Needed: 800 feet a year, four per robot, each holding a vertical guide post upright on a 10 mm steel plate. The post is hardened, 24.99 mm in diameter, with an M10 thread in its lower end. The plate has a 40 mm bore for the foot, in a faced seat 76 mm wide and 1 mm deep. A linear bushing with a 40 mm body slides on the post; at the bottom of its working stroke its lower end is 46.5 mm above the seat. The foot must stop it 1 mm further down, under up to 9 kN. The bushing also pushes sideways with 0.5 kN, as high as 126 mm above the seat, and at the top end of travel the post is pulled up with 3.8 kN.

One turned piece can locate the post, hold it upright and be the stop. Its top is 45.5 mm above the seat, 1 mm below the bushing's lowest working position. The 40 mm ring there takes 9 kN at about 15 MPa.

The post is pressed into a 24.96 mm bore over that whole height, and an M10 screw through the bottom holds it against the upward pull. A 39.97 mm spigot, 8 mm deep, centres the foot in the plate and stays clear of its underside.

The side push makes 63 N·m at the seat. A 74 mm flange, 10 mm thick, with four M8 screws at ±20 mm, spreads it to about 0.5 kN on each of the far screws.

I turn it from S235 in two chuckings, drill the flange in a jig and blacken it.

CAD program (build123d, mm):

```python
"""Stop collar. The foot of a guide post, which is pressed into it: its spigot sits in the bridge, and its top is the lower hard stop."""

from build123d import *

SIDES = (-1, 1)
CORNERS = [(a, b) for a in SIDES for b in SIDES]
ON_FLOOR = (Align.CENTER, Align.CENTER, Align.MIN)
CLEAR = {3: 3.4, 4: 4.5, 5: 5.5, 6: 6.6, 8: 9, 10: 11}
HEIGHT = 457.5
CONE_H = 20
DECK_T = 8
DECK_Z = HEIGHT - CONE_H - DECK_T
OVERRUN = 1  # from each end of the stroke to its hard stop
PAD_T = 12
RAIL_T = 10
RAIL_Z = 200
BRIDGE_Z = RAIL_Z + RAIL_T
BENCH_Z = BRIDGE_Z + RAIL_T  # top of the lift bridge
COLUMN_H = 100
CARRIER_TOP = DECK_Z - PAD_T - COLUMN_H
SEAT_D = 40
POST_D = 25
BUSHING_L = 59
BUSHING_FLANGE = 8
SPOT_DEPTH = 1
POST_Z, BUSHING_Z = BENCH_Z - SPOT_DEPTH, CARRIER_TOP - SPOT_DEPTH
COLLAR_D, COLLAR_L = 40, BUSHING_Z + BUSHING_FLANGE - BUSHING_L - OVERRUN - POST_Z
COLLAR_BORE, COLLAR_SPIGOT, COLLAR_FLANGE, COLLAR_LEAD = POST_D - 0.04, (SEAT_D - 0.03, 8), (74, 10), 0.5
COLLAR_SCREWS = [(a * 20, b * 20) for a, b in CORNERS]


def turned(profile):
    """The half section of a round piece, from (radius, z) corners."""
    with BuildSketch(Plane.XZ) as section:
        Polygon(*profile, align=None)
    return section.sketch


def rod(d, z0, z1, at=((0, 0),), mode=Mode.ADD):
    """Cylinders along z in the part that is being built."""
    with Locations(*[(x, y, z0) for x, y in at]):
        Cylinder(d / 2, z1 - z0, align=ON_FLOOR, mode=mode)


(spigot, depth), (flange, t), lead = COLLAR_SPIGOT, COLLAR_FLANGE, COLLAR_LEAD
with BuildPart() as collar:
    revolve(turned([(CLEAR[10] / 2, -depth), (spigot / 2 - lead, -depth), (spigot / 2, lead - depth), (spigot / 2, 0), (flange / 2, 0), (flange / 2, t),
                    (COLLAR_D / 2, t), (COLLAR_D / 2, COLLAR_L - lead), (COLLAR_D / 2 - lead, COLLAR_L), (COLLAR_BORE / 2 + lead, COLLAR_L), (COLLAR_BORE / 2, COLLAR_L - lead),
                    (COLLAR_BORE / 2, 0), (CLEAR[10] / 2, 0)]), Axis.Z)
    rod(CLEAR[8], 0, t, COLLAR_SCREWS, Mode.SUBTRACT)

result = collar.part
```
